This lid covers the terminal box on top of a pump motor, indoors, where the pump may be hosed down (IP55). The box is 80 mm square outside with 4.5 mm corner radii. On its rim lies a rubber gasket that is 1.2 mm thick when clamped, with sides 3.2 mm wide that broaden in the corners. M4 threads wait at the corners of a 71 mm square, centred on the box.

The terminals end 6 mm below the rim, but supply cables can bulge above it. If the lid is metal it must be earthed through its screws, by serrated washers 8 mm across, as no wire may run to it. People will lean tools on it. It may rise 15 mm above the gasket. 20,000 a year.

Tools will knock it, and the volume pays for a die, so the lid is die cast in A380 and powder coated. The serrated washers cut through the coat at the screws and earth it.

A flat land bears on the gasket. Round it a skirt goes 3.5 mm down, 80.5 mm wide inside, so it covers the edge of the gasket and 2.3 mm of the box. A jet from the side then cannot strike the joint directly.

The top rises 11 mm above the gasket and is hollow, which gives bulging cables some room. It is slightly crowned, with a radius of 550 mm, so water runs off, and the wall there is 2.2 mm. In the corners, recesses give flat seats 7.5 mm above the gasket for washers and screw heads, over solid posts that pass the clamping force straight down. All the walls have draft, and the screw holes taper from 5.1 to 4.5 mm, so the core can pull out.

The model, in CadQuery:

```python
"""Lid. z = 0 is the face that bears on the gasket."""

import cadquery as cq

CLEAR = {4: 4.5, 5: 5.5, 6: 6.6, 8: 9}
BOX_SIZE = 80
BOX_R = 4.5
BOX_WALL = 2.5
LID_SCREW_AT = 35.5
LID_SIZE, LID_SKIRT, LID_LEDGE, LID_SEAT, LID_H, LID_CROWN_R, LID_WALL = 84, 3.5, 4, 7.5, 11, 550, 2.2
BOX_POST = 8.5
LID_POST = 11


def box_opening(inset=0, post=BOX_POST):
    """The mouth of the terminal box, between its four screw posts."""
    size = BOX_SIZE - 2 * (BOX_WALL + inset)
    return (
        cq.Sketch()
        .rect(size, size)
        .rarray(BOX_SIZE, BOX_SIZE, 2, 2)
        .rect(2 * (post + inset), 2 * (post + inset), mode="s")
        .reset()
        .vertices("not (>X or <X or >Y or <Y)")
        .fillet(BOX_POST - BOX_R + inset)
        .reset()
        .vertices(">X or <X or >Y or <Y")
        .fillet(1.6 - inset)
        .reset()
    )


def rounded_rect(plane, size, radius):
    """A square with rounded corners at each point of the workplane."""
    return plane.rect(size - 2 * radius, size - 2 * radius).offset2D(radius)


def crown_cylinder(radius):
    """The cylinder along y that curves the top of the lid."""
    return (
        cq.Workplane("XZ", origin=(0, LID_SIZE, LID_H - LID_CROWN_R))
        .circle(radius)
        .extrude(2 * LID_SIZE)
    )


lid = rounded_rect(
    cq.Workplane("XY", origin=(0, 0, -LID_SKIRT)), LID_SIZE, BOX_R + 2
).extrude(LID_SKIRT + LID_LEDGE, taper=1.5)

crown = rounded_rect(
    cq.Workplane("XY", origin=(0, 0, LID_LEDGE)), BOX_SIZE + 1, BOX_R + 0.5
).extrude(LID_H, taper=2)
seats = rounded_rect(
    cq.Workplane("XY", origin=(0, 0, LID_SEAT)).rarray(
        2 * LID_SCREW_AT + 10, 2 * LID_SCREW_AT + 10, 2, 2
    ),
    19.5,
    4.75,
).extrude(LID_H, taper=-3)
crown = (
    crown.intersect(crown_cylinder(LID_CROWN_R))
    .cut(seats)
    .faces(">Z")
    .edges()
    .fillet(0.8)
)

skirt = rounded_rect(
    cq.Workplane("XY"), BOX_SIZE + 0.5, BOX_R + 0.25
).extrude(-LID_SKIRT, taper=-3)

cavity = (
    cq.Workplane("XY", origin=(0, 0, LID_H))
    .placeSketch(box_opening(0.6, LID_POST))
    .extrude(-LID_H, taper=-3)
    .intersect(crown_cylinder(LID_CROWN_R - LID_WALL))
)

screw_hole = cq.Solid.makeCone(CLEAR[4] / 2 + 0.3, CLEAR[4] / 2, LID_SEAT)
screw_holes = (
    cq.Workplane("XY")
    .rarray(2 * LID_SCREW_AT, 2 * LID_SCREW_AT, 2, 2)
    .eachpoint(lambda loc: screw_hole.moved(loc))
)

result = lid.union(crown).cut(skirt).cut(cavity).cut(screw_holes)
```
